A robot joint's motor drives its gear through this shaft, with up to 1.9 N m at 3,000 rpm, while a 10 mm cable tube runs through its middle at another speed. Positions count from the gear end. The gear's cam, bore 15 mm, sits from 0 to 7.5 mm, and a rubber seal for an 18 mm track from there to 11 mm, in grease. The rotor, with a 27 mm recess and four M2.5 screws on a 22.5 mm circle, seats at 14.5 mm. Two 15 × 24 × 5 mm ball bearings begin at 19.5 and 41 mm. A brake hub of 14.5 mm bore stops at 46.8 mm and has two set screws at 51 mm, 90° apart; the cable tube's own bearing begins at 57.5 mm. Production is 2,000 a year.

An 11 mm bore leaves 0.5 mm round the cable tube and about 2 mm of wall under the cam. Torque hardly loads it: 1.9 N m gives 4 MPa there. Fits and the seal decide the rest.

The seal's lip would wear a groove in soft steel, so the shaft is C45, whose 18 mm track is induction hardened and ground. The track's shoulder also stops the cam, which is pressed on a 15.03 mm seat.

A 3 mm flange carries the rotor and is tapped through for its screws. Behind it a 17 mm collar stops the front bearing, pressed on 15.01 mm. The rear bearing must slide to be preloaded, so its seat is 14.98 mm.

The tail steps down to 14.48 mm, and the step stops the brake hub. Two flats, 0.3 mm deep, keep the set screws' burrs off the fit and the hub from turning.

CAD program (CadQuery, mm):

```python
"""Motor shaft large. z = 0 is the joint's moving seam; the shaft's gear end, from which the brief counts, lies at z = 47.25."""

import cadquery as cq

NECK_END = 14
PLAY = 0.03
PRESS = 0.03
LEAD_IN = 0.5
CLAMP_DISC = 3
SHIM = 0.3
ROLLER_FRONT = NECK_END + SHIM
SEAL_RIM = 2
SEAL_GAP = 0.5
SHAFT_FLANGE = 3
SHAFT_FLAT = 0.3
SET_SCREW_ANGLES = (0, 90)
CUP_WEB, END_TURN, SUPPORT = 2, 3, 4
WAVE_WASHER = 0.8
PILLAR = 18
SENSOR = 0.9
SENSOR_GAP = 0.4
RING_CARRIER = 1.4
RING_MAGNET = 0.8

# Round sizes are diameters; the levels along the axis follow from the parts, front to back.
roller, ball, tube_ball, shaft_seal = (50, 66, 8), (15, 24, 5), (10, 15, 4), (18, 24, 3)
friction_shim = 0.15
gear_width, cup_length = 7.5, 29
stack = 19

roller_back = ROLLER_FRONT + roller[2]
floor = roller_back + SHIM
disc_back = floor + CLAMP_DISC
boss_front = disc_back + friction_shim
gear_back = boss_front + cup_length
gear_front = gear_back - gear_width
plate_back = gear_back + SEAL_GAP + shaft_seal[2]
cup_seat = plate_back + SEAL_GAP + SHAFT_FLANGE
web_front = gear_back + SEAL_RIM + 3.7  # clear of the gear screws' heads
web_back = web_front + CUP_WEB
post_front = cup_seat + CUP_WEB + 3  # clear of the rotor screws' heads
stack_front = web_back + 1 + END_TURN
stack_back = stack_front + stack
support_front = stack_back + END_TURN + 0.8
back = support_front + SUPPORT
board_at = back + PILLAR
ring_at = board_at - SENSOR - SENSOR_GAP - RING_MAGNET - RING_CARRIER
hub_front, hub_back = back + WAVE_WASHER, ring_at + RING_CARRIER - 0.1
tube_seat = hub_back - 0.3 - tube_ball[2]
shaft_end = tube_seat - 0.5
shaft, tube = ball[0], tube_ball[0]
hub_bore = shaft - 0.5
cup_circle, shaft_flange = shaft + 7.5, shaft + 12

# From the front: the cam's seat, the hardened track of the seal, the rotor's flange, two journals and the brake hub's seat.
# The front bearing is pressed on while the flange rests on the seal plate; the rear one slides on in retaining compound, which sets while the wave washer preloads both.
bore, collar, flange, flange_front = tube + 1, shaft + 2, shaft_flange - PLAY, cup_seat - SHAFT_FLANGE
seat, track, journal, sliding, tail = shaft + PRESS, shaft_seal[0], shaft + 0.01, shaft - 0.02, hub_bore - 0.02
section = [
    (bore, gear_front),
    (seat - 2 * LEAD_IN, gear_front), (seat, gear_front + LEAD_IN),
    (seat, gear_back),
    (track - 2 * LEAD_IN, gear_back), (track, gear_back + LEAD_IN),
    (track, plate_back),
    (track + 2 * SEAL_GAP, flange_front),
    (flange, flange_front),
    (flange, cup_seat - 0.3), (flange - 2 * 0.3, cup_seat),
    (collar, cup_seat), (collar, post_front),
    (journal, post_front), (journal, post_front + ball[2]),
    (sliding, post_front + ball[2]), (sliding, hub_front),
    (tail, hub_front),
    (tail, shaft_end - LEAD_IN), (tail - 2 * LEAD_IN, shaft_end),
    (bore, shaft_end),
]
body = (
    cq.Workplane("XZ")
    .polyline([(diameter / 2, z) for diameter, z in section])
    .close()
    .revolve(360, (0, 0, 0), (0, 1, 0))
)

# Under the brake hub's set screws: their distance from the axis, and their length from the shaft's end.
across, length = hub_bore / 2 - SHAFT_FLAT, shaft_end - hub_front - 2
flat = (
    cq.Workplane("XY")
    .box(1, shaft / 2, length, centered=(False, True, False))
    .translate((across, 0, shaft_end - length))
)
for angle in SET_SCREW_ANGLES:
    body = body.cut(flat.rotate((0, 0, 0), (0, 0, 1), angle))

# M2.5 threads for the rotor's screws, through the flange
threads = (
    cq.Workplane("XY", origin=(0, 0, flange_front))
    .polarArray(cup_circle / 2, 45, 360, 4)
    .circle(2.5 / 2)
    .extrude(SHAFT_FLANGE)
)

result = body.cut(threads)
```
